Design the hand knob that sets the delay on a mains timer, 100,000 a year. A fitter turns it against up to 20 mN·m, reads the dial beneath it, and sometimes pulls it off to change that dial.

Heights run outward from the case's front plane.

- Shaft: insulating, 4 mm, 3 mm over its 7 mm long flat, ending at +4.8 mm.
- Travel is 300°, with a 280° resistance track centred in it. At mid-travel the flat faces straight down.
- Dial: face at 0, ticks from 11.7 to 15.6 mm radius, over 250° centred on the top. Zero, at lower left, must coincide with the track's start.
- A fixed 7.6 mm bore surrounds the shaft. The potentiometer's metal bush, taken as live, ends behind it at -3.7 mm. Fingers need 3 mm through air and 4 mm over surfaces.
- Room: 18 mm radius, 22 mm forward.
- Cabinet air, -10 to 50 °C.

The dial lies under it, so the knob is injection moulded in clear PC, tough enough to be pulled off and pressed on.

A scallop in the rim leaves a 1.2 mm floor over the ticks. Elsewhere the ribbed side wall blurs their outer ends. The pointer is a 0.6 mm wide bar on that floor.

The track is 280° and the dial 250°, so the shaft's flat is turned (280 - 250)/2 = 15° in the hub. The pointer then meets zero where the track begins.

Four crush ribs, each 0.1 mm tight, grip the shaft over 4.5 mm; the pull-off force is to be tested. The shaft's end stops on a ledge, which holds the knob 0.3 mm off the dial.

From the bore's edge to the rim, the way out under the knob is 16.7 - 3.8 = 12.9 mm, against 4 asked. With the knob off, a finger at the front plane is only 3.7 mm along the shaft from the bush, 0.3 mm short. The knob can't mend that, so the case's designer is asked to carry the neck round the bore 1 mm past the front plane, its outline unchanged, so that the dial still slips over it. That stops the finger 3.7 + 1 = 4.7 mm from the bush. The neck, 9.6 mm across, then reaches 1 - 0.3 = 0.7 mm into the knob's hollow, which is clear to 15.8 - 4.8 - 1.5 = 9.5 mm from the axis. Until the case has the longer neck, the timer must be unplugged before the knob is pulled, and its instructions must say so. As the plug isn't made to be pulled live, they must first have the timer's supply and the circuits that it switches turned off. The 109 grip ribs, 120 less the 11 that the scallop cuts away, run along the mould's opening direction, so need no slides.

The model, in build123d:

```python
"""Knob. The pointer lies along X.

Z runs outward from the knob's rim, 0.3 mm in front of the case's front plane.
Constants that end in _Z count from the back of the timer's socket, 79 mm behind that plane.
"""

from build123d import *

DRAFT, SHUT_OFF = 0.5, 3
WALL = 1.5
BOSS_Z = 21
CASE_L = 58
FRONT_Z = BOSS_Z + CASE_L
SCALE_SWEEP = 250
KNOB_D, KNOB_H, KNOB_LIP, GRIP_D, RIBS, RIB_R = 33.4, 9.2, 1.2, 32.7, 120, 0.35
RINGS, RING_PITCH, HUB_D, HUB_SEAT, CRUSH, CRUSH_R = 10, 0.6, 7.2, 4.5, 0.1, 0.3
SCALLOP_R = 4.8
SCALLOP_AT = 15.8
KNOB_Z = FRONT_Z + 0.3
CARRIER_T = 1.6
FRONT_BOARD_Z = 70.4
CARRIER_Z = FRONT_BOARD_Z - CARRIER_T
SHAFT_D, SHAFT_L, SHAFT_FLAT, FLAT_L, TRACK_SWEEP = 4, 15, 3, 7, 280
FLAT_TURN = (TRACK_SWEEP - SCALE_SWEEP) / 2


def level(z):
    return Plane.XY.offset(z)


def extrude_drafted(amount, angle=DRAFT, mode=Mode.ADD):
    """Extrudes the last sketch along Z, with sides that lean in as they leave it."""
    prisms = extrude(amount=amount, mode=Mode.PRIVATE)
    start = prisms.faces().sort_by(Axis.Z)[0 if amount > 0 else -1]
    neutral = Plane(start.center(), z_dir=(0, 0, amount))
    add([prism.draft(prism.faces().sort_by(Axis.Z)[1:-1], neutral, angle) for prism in prisms.solids()], mode=mode)


def knob_room():
    """The hollow behind the knob's face; the longer neck asked of the case is to reach 0.7 mm into it."""
    with BuildPart() as room:
        with BuildSketch():
            Circle(GRIP_D / 2 - WALL)
            with Locations((SCALLOP_AT, 0)):
                Circle(SCALLOP_R + WALL, mode=Mode.SUBTRACT)
        extrude_drafted(KNOB_H - WALL, 2 * DRAFT)
    return room.part


shaft_end = CARRIER_Z + SHAFT_L - KNOB_Z
hub_end, seat = shaft_end - FLAT_L, level(shaft_end).rotated((0, 0, FLAT_TURN))
with BuildPart() as knob:
    with BuildSketch(level(KNOB_LIP)):
        Circle(GRIP_D / 2)
    extrude_drafted(KNOB_H - KNOB_LIP, 2 * DRAFT)
    fillet(knob.edges().sort_by(Axis.Z)[-1], 0.3)
    with BuildSketch(level(KNOB_LIP)), PolarLocations(GRIP_D / 2 - 0.1, RIBS):
        Circle(RIB_R)
    extrude_drafted(KNOB_H - KNOB_LIP - 0.4, 2 * DRAFT)
    with BuildSketch(level(KNOB_H)), Locations((SCALLOP_AT, 0)):
        Circle(SCALLOP_R)
    extrude_drafted(-KNOB_H, 2 * DRAFT, mode=Mode.SUBTRACT)
    with BuildSketch():
        Circle(KNOB_D / 2)
    extrude(amount=KNOB_LIP)
    add(knob_room(), mode=Mode.SUBTRACT)
    # Pointer on the scallop's floor, rings on the face
    with BuildSketch(level(KNOB_LIP)), Locations((SCALLOP_AT - SCALLOP_R, 0)):
        Rectangle(SCALLOP_R + 0.7, 0.6, align=(Align.MIN, Align.CENTER))
    extrude(amount=0.3)
    with BuildSketch(Plane.XZ), Locations(*[(RING_PITCH * (k + 1), KNOB_H + 0.1) for k in range(RINGS)]):
        Circle(0.23)
    revolve(axis=Axis.Z, mode=Mode.SUBTRACT)
    # Hub; four crush ribs grip the flatted shaft
    with BuildSketch(level(KNOB_H - WALL)):
        Circle(HUB_D / 2)
    extrude_drafted(hub_end - KNOB_H + WALL, 2 * DRAFT)
    with BuildSketch(level(hub_end)):
        Circle(SHAFT_D / 2 + 0.2)
    extrude_drafted(FLAT_L - HUB_SEAT, SHUT_OFF, mode=Mode.SUBTRACT)
    with BuildSketch(seat), Locations((0.4, 0)):
        Circle(SHAFT_FLAT / 2 - 0.2)
    extrude_drafted(KNOB_H - WALL - shaft_end, 2 * DRAFT, mode=Mode.SUBTRACT)
    with BuildSketch(seat):
        Circle(SHAFT_D / 2 + 0.05)
        with Locations((-SHAFT_FLAT, 0)):
            Rectangle(SHAFT_D, SHAFT_D, mode=Mode.SUBTRACT)
        with PolarLocations(SHAFT_D / 2 + CRUSH_R - CRUSH, 2, -50, 200):
            Circle(CRUSH_R, mode=Mode.SUBTRACT)
        with Locations((SHAFT_D / 2 - SHAFT_FLAT - CRUSH_R + CRUSH, 0)), GridLocations(0, 2, 1, 2):
            Circle(CRUSH_R, mode=Mode.SUBTRACT)
    extrude(amount=-HUB_SEAT, mode=Mode.SUBTRACT)

result = knob.part
```
